This piece closes the inner end of a plunger's ABS barrel, carries its return spring and ends its stroke. Measure from the barrel's end face, on the axis. The barrel is 12.8 mm outside and 10.4 mm in bore, with a slot 4.2 mm wide in its back. A 5 mm rod, chamfered to 4 mm at its end, stands 2 mm past the face at rest and must stop at 12 mm, against a push of 80 N. The spring, 6.7 mm outside, bears on the face plane with up to 7 N. The case offers a screw post 6 mm further in and 7.2 mm to one side, its face 1 mm in front of the axis, for a 2.2 mm screw from behind. A tank blocks the way at 14.5 mm. Dry, at room temperature; 3,000 a year.

The rod needs a second guide and a firm stop, and one blind well gives both. It is 12 mm deep and tapers from 5.4 to 5.2 mm in bore. Its floor is 1.4 mm thick, so 80 N on the rod's 4 mm end shears it at 80 / (π × 4 × 1.4) = 4.5 MPa. The well ends at 13.4 mm, clear of the tank.

I mould it in ABS to weld to the barrel. A ring 2 mm deep enters the bore and centres the seat, and the spring sits inside that ring. A ridge 0.3 mm high on the flange melts into the barrel's end, and a key in the slot sets the angle.

The lug is 2 mm thick and lies in the plane of the push, so the load runs along it and does not bend it flatwise. A 1 mm pad under the screw head thickens it there. The tool parts along the lug, and a slide forms the well.

The part in OpenSCAD (millimetres):

```openscad
// Spring seat. Shuts the collar's barrel. Its well guides the rod and ends the stroke; its lug holds the plunger unit in the shell.

$fn = 96;

SMALL_BOSS_D = 4.8;
SMALL_CLEAR_D = 2.4;
ROD_END = 114;
STROKE = 10;
GUIDE_D = 5.3;
BARREL_D = 12.8;
BARREL_BORE = 10.4;
FIN_HALF = 1.7;
SEAT_X = 112;
SEAT_T = 1.6;
LUG = [118, -7.2];
LUG_D = 5.6;
LUG_T = 2;
LUG_PAD = 1;
DRAFT = 0.7;
eps = 0.01;

floor_x = ROD_END + STROKE - SEAT_X;
ridge = (BARREL_BORE + BARREL_D) / 2;
lug_x = LUG[0] - SEAT_X;

// A drafted round along z: d across at its tip, wider at its root, which is h above.
module peg(d, h, draft = DRAFT) {
    cylinder(h = h, r1 = d / 2, r2 = d / 2 + h * tan(draft));
}

// A round about x from [x, diameter] corners.
module turned(profile) {
    rotate([0, 90, 0])
        rotate_extrude()
            polygon([for (p = profile) [p[1] / 2, p[0]]]);
}

module lug() {
    difference() {
        union() {
            translate([0, 0, -LUG_T / 2])
                linear_extrude(LUG_T) {
                    translate([lug_x, LUG[1]])
                        circle(d = LUG_D);
                    polygon([
                        [0.3, -3],
                        [0.3, LUG[1] - 2.9],
                        [lug_x - 1.5, LUG[1] - 2.3],
                        [lug_x - 1.5, LUG[1] + 1.6],
                        [lug_x + 1.5, LUG[1] + 2],
                        [lug_x + 1.5, -3]
                    ]);
                }
            translate([lug_x, LUG[1], -LUG_T / 2 - LUG_PAD])
                peg(SMALL_BOSS_D, LUG_T / 2 + LUG_PAD);
        }
        translate([lug_x, LUG[1], -LUG_T - LUG_PAD])
            cylinder(h = 2 * LUG_T + LUG_PAD, d = SMALL_CLEAR_D);
    }
}

union() {
    lug();

    turned([
        [0, GUIDE_D + 0.1], [0, 7.4], [-2, 7.5],
        [-2, BARREL_BORE - 0.2], [0, BARREL_BORE - 0.1],
        [0, BARREL_D], [SEAT_T, BARREL_D], [SEAT_T, 8.2],
        [floor_x + 1.4, 7.8], [floor_x + 1.4, 0],
        [floor_x, 0], [floor_x, GUIDE_D - 0.1]
    ]);

    // energy director, as moulded: it melts into the barrel's end
    turned([
        [eps, ridge - 0.6], [0, ridge - 0.6], [-0.3, ridge],
        [0, ridge + 0.6], [eps, ridge + 0.6]
    ]);

    // key in the barrel's slot
    translate([-2, -FIN_HALF - 0.35, -6.3])
        cube([2.5, 2 * FIN_HALF + 0.7, 1.8]);
}
```
